- Purpose: closes the rear of a syringe's lock housing, seats the lock spring and carries the shaft.
- Datum: the housing's rear face; minus is forward.
- Housing: 19 mm outside; bore 15 mm; internal thread M16 x 1 from -10.5 to 0. A brazed-in part fills the bore forward of -19.
- Set screw: dog 2 mm across and 1 mm long, pointing inward from the underside at -16. It stops the cap turning.
- Spring: 12.5 mm outside, rear end at +1, up to 42 N.
- Lock sleeve: 9.5 mm tail, stopping at +1 with up to 100 N.
- Shaft: tube 9.5 mm outside, 7.5 mm bore, front end at +2, fixed for good. A 4.9 mm rod runs through it.
- Bending: 20 N sideways, 109 mm ahead of the datum.
- Room: 22 mm diameter.
- Unscrewed for brushing, then steamed at 134 °C. Yearly need: 600.

The tube is brazed in, so the cap is low-carbon 304, turned from bar. In front is a 14.94 mm pilot, 11 mm long. It enters the plain 15 mm bore 0.5 mm before the threads meet, so the housing starts straight. Six millimetres of M16 x 1 follow, then a 1.5 mm relief for the threading tool.

A 13 mm pocket clears the spring and ends in a flat seat at +1. It leaves 0.8 mm of wall at the relief, the thinnest place. The knock's 2,160 N·mm gives about 19 MPa there.

The 7.5 mm tube bore continues through the seat, so a brush passes without a step. The tube's end lies 1 mm behind the seat and backs it where the sleeve's tail strikes. Its socket is 9.6 mm by 5 mm deep. A 2.1 mm hole takes the dog. Drilled apart, the holes in cap and housing would not line up once the thread is tight. Drill both at 2.1 mm with the two screwed tight, then open and tap the housing's for the screw, and keep the two as a pair. Outside, the cap tapers from 19 to 14.5 mm.

CAD program (CadQuery, mm):

```python
"""Cap.

Z runs rearward from the cap's front end, 18.5 mm ahead of the datum; -Y is the underside.
The _AT values count from the syringe's front tip, 114 mm ahead of the datum.
"""

import cadquery as cq

PILOT_FIT = 0.06
BRAZE_FIT = 0.1
EDGE = 0.3
FORK_AT = 77
FORK_FLANGE_L = 1
EAR_L = 11
HEAD_AT = FORK_AT + EAR_L + FORK_FLANGE_L
HEAD_D = 19
HEAD_L = 25
SEAM_CHAMFER = 0.4
HEAD_BORE_D = 15
CAP_L, CAP_LAND_L, CAP_END_D = 7, 2.5, 14.5
CAP_SPIGOT_L, PILOT_D, PILOT_L = 18.5, HEAD_BORE_D - PILOT_FIT, 11  # centres the housing before the thread bites
CAP_THREAD_D = 16
CAP_RELIEF_D = 14.6
CAP_RELIEF_L = 1.5
CAP_CHAMFER = 0.5
POCKET_D, POCKET_L, CAP_SOCKET_L = 13, 19.5, 5
CAP_AT = HEAD_AT + HEAD_L - CAP_SPIGOT_L
SET_AT, DOG_HOLE_D = 98, 2.1  # on the underside; the dog locks and clocks the housing
TUBE_D = 9.5
TUBE_BORE_D = 7.5
SOCKET_D = TUBE_D + BRAZE_FIT

cap = (
    cq.Workplane("XZ")
    .polyline([
        (0, 0),
        (PILOT_D / 2 - EDGE, 0),
        (PILOT_D / 2, EDGE),
        (PILOT_D / 2, PILOT_L),
        (CAP_THREAD_D / 2 - CAP_CHAMFER, PILOT_L),
        (CAP_THREAD_D / 2, PILOT_L + CAP_CHAMFER),
        (CAP_THREAD_D / 2, CAP_SPIGOT_L - CAP_RELIEF_L),
        (CAP_RELIEF_D / 2, CAP_SPIGOT_L - CAP_RELIEF_L),
        (CAP_RELIEF_D / 2, CAP_SPIGOT_L),
        (HEAD_D / 2 - SEAM_CHAMFER, CAP_SPIGOT_L),
        (HEAD_D / 2, CAP_SPIGOT_L + SEAM_CHAMFER),
        (HEAD_D / 2, CAP_SPIGOT_L + CAP_LAND_L),
        (CAP_END_D / 2, CAP_SPIGOT_L + CAP_L),
        (0, CAP_SPIGOT_L + CAP_L),
    ])
    .close()
    .revolve(360, (0, 0), (0, 1))
    # the tube's whole bore opens into the pocket, to be brushed and to drain
    .faces(">Z").workplane()
    .cboreHole(TUBE_BORE_D, SOCKET_D, CAP_SOCKET_L)
    .faces("<Z").workplane()
    .hole(POCKET_D, POCKET_L)
)

dog_hole = (
    cq.Workplane("XZ", origin=(0, 0, SET_AT - CAP_AT))
    .circle(DOG_HOLE_D / 2)
    .extrude(PILOT_D / 2)
)

result = cap.cut(dog_hole)
```
